Needed: the fixed upper jaw of an outdoor cable connector, 500,000 a year, from moulds without side slides.

Datum: bolt axis and jaw face, z toward the lower jaw, cores along x. The main core (7–16 mm) lies at y=12 or beyond, the tap at y=−12.5. Contact blades, 2.5 mm thick, sit at x=±9.5 and reach z=−8.3; keep 2.5 mm of plastic between them and the 22 mm washer, which presses with 9 kN. A seal fills R8 troughs, 3 mm deep, at y=12.8 and −12.5, and a 1 mm deck between.

The lower jaw, 30 mm long and reaching from y=−20 to y=21.5, tilts 18° about x at z=6. Its 10.6 mm tube shrouds the M8 bolt; its lugs, 33 mm over and 3 mm wide, rest at y=−9.5, z=29 when open. At either end a tap cap, 16.4 mm wide with an 18.4 x 1.2 mm flange at x=±17.9, slides down to z=29.4.

One piece must insulate and carry 9 kN, so I mould glass-filled nylon, PA6-GF30, round the blades.

The crown stands 11.5 mm behind the face: 8.3 mm of blade and 3.2 mm of nylon, or just under 3 mm where the washer tilts. It is arched to R20, so the washer follows the tilted bolt. At the crown the bolt swings 17.5 × tan 18° = 5.7 mm, so its hole is 21 mm long that way. Across, it is only 8.8 mm, which leaves the washer 22 − 8.8 = 13 mm of seat. That short seat is the weak spot.

Two guides form an 11 mm waist at z=6, where the tube pivots; a funnel leads it in. Up to z=11.5 the guides and cheeks end at about y=5.8 and stop a thick main core.

Each leg has a U-shaped window for tap and lugs, a notch with its floor at z=29, and a rail that draft narrows from 2 to 1.4 mm. All open toward the roof, so the mould needs no slides.

The part in CadQuery (millimetres):

```python
"""Upper body."""

import cadquery as cq
from math import cos, radians, sin, tan

MAIN_Y, TAP_Y = 12, -12.5  # cable axes, from the bolt
GROOVE_Y = 12.8  # middle of the main groove: thick cores rest on the back stop, and so lie further out
DRAFT = 0.6
DECK = 1  # the seal's web lies this deep in the face
TROUGH_R, TROUGH_DEPTH = 8, 3
OPEN_GAP = 24  # between the jaws' faces, as delivered
ROCK = 18
PIVOT_Z = 6  # they rock about the plane of the clamped cables
BLADE_T, BLADE_X = 2.5, 9.5
UPPER_BLADE = (4.6, (8.3, 5.6, 3), 2.6)  # top of the bridge; depths of the back's middle, shoulders and ends; of the key hole
BRIDGE_L, BACK_L, SHOULDER_Y, BLADE_R = 4, 6, 11.5, 2
TOOTH_H, HAUNCH, TOOTH_LAND, TOOTH_R = 3.2, 2.5, 0.4, 0.5  # the bridge joins the teeth under the cables' insulation
FLANK_ANGLE, GULLET_ANGLE = 28, 18
MAIN_TEETH = (MAIN_Y, 2.8, 3)  # place, pitch and height, for conductors of 4.7 to 12
TAP_TEETH = (TAP_Y, 2.4, 3.6)  # for conductors of 3.8 to 6
KEY_D = 3  # the nylon runs through this hole
LUG_Y = -9.5
LUG_DEPTH = 5
UPPER_L, RAIL_SPAN = 30.6, 40.2
ROOF_L, ROOF_H, ROOF_DRAFT, EAVES = 25, 5.8, 5, 1
CROWN_W, CROWN_EDGE, CROWN_H, CROWN_R = 28.6, 7.9, 11.5, 20
CROWN_CORING_Y, CROWN_CORING_L, CROWN_CORING_W, CROWN_CORING_DEPTH = 11.4, 11, 2.2, 6
LIP_H, LIP_ROOT, LIP_TIP = 6, 2.4, 1.2
WALL_T, WALL_H = 1.8, 20.5
LEG_W, CHEEK_T, CHEEK_H = 21.6, 2.4, 32.5
UPPER_SIDE = LEG_W / 2 - TAP_Y  # wall and lip both pass outside the lower body
HORN_Y, HORN_LAND = 8.5, 3
CHEEK_Y, HORN_FROM = 5.8, 13  # cheeks and guides are the main cable's back stop
SLOT_W, SLOT_END, RAIL_END = 17, 28.4, 30.8
NOTCH_W, NOTCH_H = 3.4, 3.5  # the lugs drop into notches, which hold the open jaw square
RAIL_X, RAIL_W, RAIL_DEPTH = 17.9, 2, 1  # groove for the cap's flange
GUIDE_L, GUIDE_H, GUIDE_BORE, GUIDE_MOUTH = 13.4, 11.5, 11, 5.6
FUNNEL_L, FUNNEL_W = 11.6, 16  # leads the tube into the guides
SWING_W, SWING_DEPTH = 9.6, 3.6  # room for the tube's end
EYE_L, EYE_W = 8.4, 21  # the bolt hole flares to an oblong, so that the jaws can rock
STATIONS = [(-BLADE_X, 0, 0), (BLADE_X, 0, 0)]


def lean(height, angle=DRAFT):
    return height * tan(radians(angle))


def half_space(point, normal):
    """All the room on the normal's side of a plane."""
    return cq.Workplane(cq.Plane(origin=point, normal=normal)).rect(200, 200).extrude(100)


def teeth(y, pitch, tip):
    """Corners (y, z, radius) of a pair of teeth before its gullet is cut, from the bridge outward."""
    top = (pitch + TOOTH_LAND) / 2
    return [(y - top - lean(HAUNCH, FLANK_ANGLE), tip - HAUNCH, BLADE_R), (y - top, tip, TOOTH_R),
            (y + top, tip, TOOTH_R), (y + top + lean(TOOTH_H, FLANK_ANGLE), tip - TOOTH_H, BLADE_R)]


def gullet(y, pitch, tip):
    """The V between two teeth. They straddle the conductor, which wedges in it: that centres it and ends the bite."""
    depth = (pitch - TOOTH_LAND) / 2 / lean(1, GULLET_ANGLE)
    half = lean(depth + TOOTH_H, GULLET_ANGLE)
    return [(y, tip - depth, TOOTH_R), (y + half, tip + TOOTH_H, BLADE_T / 2), (y - half, tip + TOOTH_H, BLADE_T / 2)]


def blade_outline(bridge, depths, _):
    def half(y, pitch, tip):
        row = teeth(abs(y), pitch, tip)
        back = [(at, -depth, BLADE_R) for at, depth in zip((BACK_L / 2, SHOULDER_Y, row[-1][0]), depths)]
        return [(BRIDGE_L / 2, bridge, BLADE_R), *row, *back[::-1]]
    return half(*MAIN_TEETH)[::-1] + [(-y, z, radius) for y, z, radius in half(*TAP_TEETH)]


def rounded(corners):
    points = [c[:2] for c in corners]
    shape = cq.Sketch().polygon(points + points[:1])
    for y, z, radius in corners:
        shape = shape.reset().vertices(cq.selectors.NearestToPointSelector((y, z, 0))).fillet(radius)
    return shape.reset()


def make_blade(sizes):
    side = cq.Workplane("YZ", origin=(-BLADE_T / 2, 0, 0))
    blade = side.placeSketch(rounded(blade_outline(*sizes))).extrude(BLADE_T)
    for row in (MAIN_TEETH, TAP_TEETH):
        blade = blade.cut(side.placeSketch(rounded(gullet(*row))).extrude(BLADE_T, combine=False))
    key = cq.Workplane("YZ", origin=(-BLADE_T / 2, 0, 0)).moveTo(0, -sizes[-1]).circle(KEY_D / 2).extrude(BLADE_T)
    return blade.cut(key)


def seal_bed(length=UPPER_L):
    """The room in a jaw's face that takes the seal: two cable troughs and the deck between them."""
    troughs = (
        cq.Workplane("YZ", origin=(-length / 2, 0, 0))
        .pushPoints([(GROOVE_Y, TROUGH_R - TROUGH_DEPTH), (TAP_Y, TROUGH_R - TROUGH_DEPTH)])
        .circle(TROUGH_R)
        .extrude(length)
    )
    deck = cq.Workplane().box(length, 2 * MAIN_Y, 2 * DECK)
    return troughs.union(deck).intersect(half_space((0, 0, 0), (0, 0, -1)))


def u_shape(width, end, length):
    """A leg's outline, seen along x: so wide at z = 0, narrowing by the draft to a round end."""
    straight = end - width / 2 + lean(end)
    top, foot = width / 2 + lean(ROOF_H), width / 2 - lean(straight)
    return (
        cq.Workplane("YZ", origin=(0, TAP_Y, 0))
        .moveTo(foot, straight)
        .lineTo(top, -ROOF_H)
        .lineTo(-top, -ROOF_H)
        .lineTo(-foot, straight)
        .tangentArcPoint((foot, straight), relative=False)
        .close()
        .extrude(length)
    )


def rail_room():
    """The slot of one leg, its notch, and the groove for the cap's flange; all are open toward the roof."""
    notch_top = OPEN_GAP + LUG_DEPTH
    notch_foot = NOTCH_W / 2 + lean(NOTCH_H, 20)
    slot = (
        cq.Workplane("YZ")
        .polyline([(LUG_Y - notch_foot, notch_top - NOTCH_H), (LUG_Y + notch_foot, notch_top - NOTCH_H),
                   (LUG_Y + NOTCH_W / 2, notch_top), (LUG_Y - NOTCH_W / 2, notch_top)])
        .close()
        .extrude(RAIL_X - RAIL_W / 3)
        .union(u_shape(SLOT_W, SLOT_END, RAIL_SPAN / 2 + 2))
        .intersect(half_space((UPPER_L / 2, 0, 0), (1, 0, -lean(1))))
    )
    room = u_shape(SLOT_W + 2 * RAIL_DEPTH, SLOT_END + RAIL_DEPTH, RAIL_SPAN / 2)
    for side in -1, 1:
        room = room.intersect(half_space((RAIL_X - side * RAIL_W / 2, 0, 0), (side, 0, -lean(1))))
    return room.union(slot)


def flare(length, width, z):
    """The bolt hole from its waist, which fits the tube, out to an oblong at z."""
    return (
        cq.Workplane(origin=(0, 0, PIVOT_Z))
        .slot2D(GUIDE_BORE + 0.3, GUIDE_BORE, 90)
        .workplane(offset=z - PIVOT_Z)
        .slot2D(width, length, 90)
        .loft()
    )


def bolt_eye():
    """Along x the hole stays hardly wider than the bolt, which leaves the washer a seat on either side."""
    return (
        cq.Workplane(origin=(0, 0, PIVOT_Z))
        .rect(EYE_L, 2 * EYE_W)
        .extrude(-PIVOT_Z - CROWN_H, taper=-DRAFT)
        .intersect(flare(FUNNEL_L, EYE_W, -CROWN_H))
    )


leg = (
    cq.Workplane("YZ")
    .polyline([(TAP_Y, -ROOF_H), (CHEEK_Y - 0.4, -ROOF_H), (CHEEK_Y, HORN_FROM), (HORN_Y - 0.1, WALL_H - HORN_LAND),
               (HORN_Y, WALL_H), (TAP_Y + 5.5, CHEEK_H - 1.7)])
    .close()
    .extrude(RAIL_SPAN / 2)
    .union(u_shape(LEG_W, CHEEK_H, RAIL_SPAN / 2))
    .intersect(half_space((UPPER_L / 2 + CHEEK_T, 0, 0), (-1, 0, -lean(1))))
    .union(u_shape(LEG_W, RAIL_END, RAIL_SPAN / 2 + 1))
    .intersect(half_space((RAIL_SPAN / 2, 0, 0), (-1, 0, -lean(1))))
    .intersect(half_space((UPPER_L / 2, 0, 0), (1, 0, -lean(1))))
)
body = leg.mirror("YZ", union=True)

# roof, chamfered at both ends
roof = cq.Workplane().rect(UPPER_L, 2 * UPPER_SIDE).extrude(-ROOF_H, taper=DRAFT)
eaves = (
    cq.Workplane("XZ", origin=(0, RAIL_SPAN, 0))
    .polyline([(RAIL_SPAN / 2, 0), (RAIL_SPAN / 2 - 0.05, -EAVES), (ROOF_L / 2, -ROOF_H),
               (RAIL_SPAN, -ROOF_H), (RAIL_SPAN, 0)])
    .close()
    .extrude(2 * RAIL_SPAN)
)
body = (
    body.union(roof)
    .cut(eaves)
    .cut(eaves.mirror("YZ"))
    .intersect(half_space((0, -UPPER_SIDE, 0), (0, 1, lean(1, ROOF_DRAFT))))
    .cut(seal_bed())
)

# flat wall on the tap side, lip on the main side
wall_inside = WALL_T - UPPER_SIDE
wall = (
    cq.Workplane("YZ", origin=(-UPPER_L / 2 - 1, 0, 0))
    .polyline([(-UPPER_SIDE, 0), (wall_inside, 0),
               (wall_inside - lean(WALL_H - 0.6), WALL_H - 0.6),  # leads the lower jaw in
               (wall_inside - lean(WALL_H) - 0.6, WALL_H),
               (-UPPER_SIDE + lean(WALL_H), WALL_H)])
    .close()
    .extrude(UPPER_L + 2)
)
lip = (
    cq.Workplane()
    .moveTo(0, UPPER_SIDE - LIP_ROOT / 2)
    .rect(UPPER_L, LIP_ROOT)
    .workplane(offset=LIP_H)
    .moveTo(0, UPPER_SIDE - lean(LIP_H) - LIP_TIP / 2)
    .rect(UPPER_L - 2 * lean(LIP_H), LIP_TIP)
    .loft()
)
rails = rail_room()
body = body.union(wall).union(lip).cut(rails).cut(rails.mirror("YZ"))

# crown, arched so that the washer bears in line with the bolt at any tilt; it beds in as the bolt is tightened
seat_y = CROWN_R * sin(radians(ROCK))
seat_z = CROWN_R - CROWN_H - CROWN_R * cos(radians(ROCK))
crown = (
    cq.Workplane("YZ", origin=(-ROOF_L / 2, 0, 0))
    .moveTo(-seat_y, seat_z)
    .threePointArc((0, -CROWN_H), (seat_y, seat_z))
    .lineTo(CROWN_W / 2, -CROWN_EDGE)
    .lineTo(CROWN_W / 2 + 0.2, -ROOF_H)
    .lineTo(-CROWN_W / 2 - 0.2, -ROOF_H)
    .lineTo(-CROWN_W / 2, -CROWN_EDGE)
    .close()
    .extrude(ROOF_L)
    .edges("|X")
    .edges(">>Z[1]")
    .fillet(1.5)
)
crown_end = (
    cq.Workplane("XZ", origin=(0, CROWN_W, 0))
    .polyline([(ROOF_L / 2, -ROOF_H), (ROOF_L / 2 - 0.1, -CROWN_H), (ROOF_L / 2, -CROWN_H)])
    .close()
    .extrude(2 * CROWN_W)
)
coring = (
    cq.Workplane(origin=(0, CROWN_CORING_Y, 0))
    .slot2D(CROWN_CORING_L, CROWN_CORING_W)
    .extrude(-CROWN_CORING_DEPTH, taper=1)
)
body = (
    body.union(crown)
    .cut(crown_end)
    .cut(crown_end.mirror("YZ"))
    .cut(coring)
    .cut(coring.mirror("XZ"))
)

# two guides, left standing by the bolt hole, in which the tube slides and pivots
guide_outline = (
    cq.Sketch()
    .rect(GUIDE_L, 2 * CHEEK_Y)
    .vertices()
    .fillet(0.6)
    .reset()
    .rect(GUIDE_MOUTH, 2 * CHEEK_Y, mode="s")
)
guides = cq.Workplane(origin=(0, 0, -DECK)).placeSketch(guide_outline).extrude(DECK + GUIDE_H, taper=DRAFT)
body = body.union(guides).cut(bolt_eye()).cut(flare(FUNNEL_L, FUNNEL_W, GUIDE_H))

swing_from, swing_to = (EYE_L - 0.2) / 2, (GUIDE_BORE - 0.1) / 2
swing_h = SWING_DEPTH + GUIDE_H
swing = (
    cq.Workplane(origin=((swing_from + swing_to) / 2, 0, -SWING_DEPTH))
    .rect(swing_to - swing_from, SWING_W)
    .workplane(offset=swing_h)
    .rect(swing_to - swing_from + 2 * lean(swing_h), SWING_W + 2 * lean(swing_h))
    .loft()
)
body = body.cut(swing).cut(swing.mirror("YZ"))

blade = make_blade(UPPER_BLADE)
for station in STATIONS:
    body = body.cut(blade.translate(station))

result = body
```
